On each side of a tracked mower one upright piece joins the track drive to the frame. Measure from the sprocket's axis. On the inner face a gearbox adapter enters with a 43.7 mm spigot; on the outer face sits a flange bearing, whose four M10 bolts on a 70 mm square pass through into the adapter. Welded to the inner face are the ends of a 45 mm square tube, centred 204.5 mm forward and 220.5 mm up, and of a tube 30 mm long by 40 mm high, 92 mm back and 42 mm down. A 40 mm round stub to the track frame is welded outside, 116 mm forward and 68 mm down. Three M6 screws hold an electrics box: 155 forward and 223 up, 155 forward and 163 up, 25 back and 138 up. The drive reacts 160 N m at peak. It works in mud and snow; 400 a year.

All the neighbours meet one upright plane, so a flat plate can carry them without a fold. I cut it by laser from 8 mm S235, about 350 × 344 mm, and weld it into the frame.

The outline is drawn round the joints. It leaves at least 7 mm beyond both box tubes for the weld, and cuts away the corners between them. The round stub sets the plate's front edge, 143 mm forward of the axis: that leaves 7 mm ahead of the stub and 6 mm below it, and the fillet round its 4 mm wall needs about 4 mm. An edge at 139 mm would leave only 3 mm ahead of it.

The gearbox's torque comes in through the four bearing bolts, which lie 49.5 mm from the axis: 160 / 0.0495 / 4 = 810 N each, about 10 MPa on the edge of an 8 mm hole wall. Their holes are 11 mm, because the 44 mm bore does the centring, with 0.3 mm of play on the spigot. The box's holes are 8 mm for M6, since a folded box and a welded frame won't line up closely. There is also a 130 × 60 mm slot above the drive.

The outline's edges are broken by 0.3 mm before coating. The plate is flat and plain, so the same piece fits both sides.

The part in OpenSCAD (millimetres):

```openscad
// Drive plate.

$fn = 96;

BRACKET = 8;
CLEAR_10 = 11;
EDGE_BREAK = 0.3;  // on cut edges that a hand meets; brushed on at the bench before coating, as these pieces are too long for the tumbler
AXLE_Z = 202;
SPROCKET_Y = 575;
PLATE_BORE = 44;
FLANGE_HOLES = 70;
BOX_BOLTS = [[420, 425], [420, 365], [600, 340]];
BOX_BOLT_HOLE = 8;
CORNER_R = 10;
SLOT_LENGTH = 130;
SLOT_WIDTH = 60;
eps = 0.01;

corners = [[340, 452], [500, 452], [630, 350], [690, 200], [690, 130], [660, 108], [432, 108], [432, 312], [340, 385]];  // the edge at 432 leaves 7 mm for the round stub's weld

function unit(v) = v / norm(v);

// The arc that rounds corner p between its neighbours a and b, on an outline drawn in by inset.
function corner_arc(a, p, b, r, inset, steps) =
    let (
        u = unit(p - a),
        v = unit(b - p),
        turn = atan2(u[0] * v[1] - u[1] * v[0], u * v),
        side = turn < 0 ? 1 : -1,  // 1 at an outer corner, -1 at an inner one
        centre = p + unit(v - u) * r / cos(turn / 2),
        start = atan2(u[1], u[0]) + 90 * side
    )
    [for (i = [0 : steps])
        let (angle = start + turn * i / steps)
        centre + (r - side * inset) * [cos(angle), sin(angle)]];

// A clockwise polygon with all its corners rounded.
function outline(points, r, inset = 0) =
    let (n = len(points))
    [for (i = [0 : n - 1])
        each corner_arc(points[(i + n - 1) % n], points[i], points[(i + 1) % n], r, inset, $fn / 4)];

// The sheet without its holes, chamfered along both faces.
module sheet() {
    levels = [
        [-BRACKET / 2, EDGE_BREAK],
        [-BRACKET / 2 + EDGE_BREAK, 0],
        [BRACKET / 2 - EDGE_BREAK, 0],
        [BRACKET / 2, EDGE_BREAK]
    ];
    n = len(outline(corners, CORNER_R));
    polyhedron(
        points = [for (level = levels)
            for (p = outline(corners, CORNER_R, level[1])) [p[0], p[1], level[0]]],
        faces = [
            [for (i = [n - 1 : -1 : 0]) i],
            [for (i = [0 : n - 1]) 3 * n + i],
            for (k = [0 : 2], i = [0 : n - 1])
                let (j = (i + 1) % n)
                each [
                    [k * n + i, k * n + j, (k + 1) * n + j],
                    [k * n + i, (k + 1) * n + j, (k + 1) * n + i]
                ]
        ],
        convexity = 4
    );
}

module hole(d) {
    cylinder(d = d, h = BRACKET + 2 * eps, center = true);
}

module slot_ends() {
    for (y = [-1, 1])
        translate([0, y * (SLOT_LENGTH - SLOT_WIDTH) / 2, 0])
            children();
}

module slot() {
    hull()
        slot_ends()
            hole(SLOT_WIDTH);
    for (side = [0, 1])
        mirror([0, 0, side])
            translate([0, 0, BRACKET / 2 - EDGE_BREAK - eps])
                hull()
                    slot_ends()
                        cylinder(r1 = SLOT_WIDTH / 2 - eps, r2 = SLOT_WIDTH / 2 + EDGE_BREAK + eps, h = EDGE_BREAK + 2 * eps);
}

// Carries gearbox, shaft bearing and box; its origin is on the sprocket's axis.
module drive_plate() {
    difference() {
        translate([-SPROCKET_Y, -AXLE_Z, 0])
            sheet();
        for (p = BOX_BOLTS)
            translate([p[0] - SPROCKET_Y, p[1] - AXLE_Z, 0])
                hole(BOX_BOLT_HOLE);
        for (a = [-1, 1], b = [-1, 1])
            translate([a * FLANGE_HOLES / 2, b * FLANGE_HOLES / 2, 0])
                hole(CLEAR_10);
        hole(PLATE_BORE);
        translate([-65, 135, 0])
            slot();
    }
}

drive_plate();
```
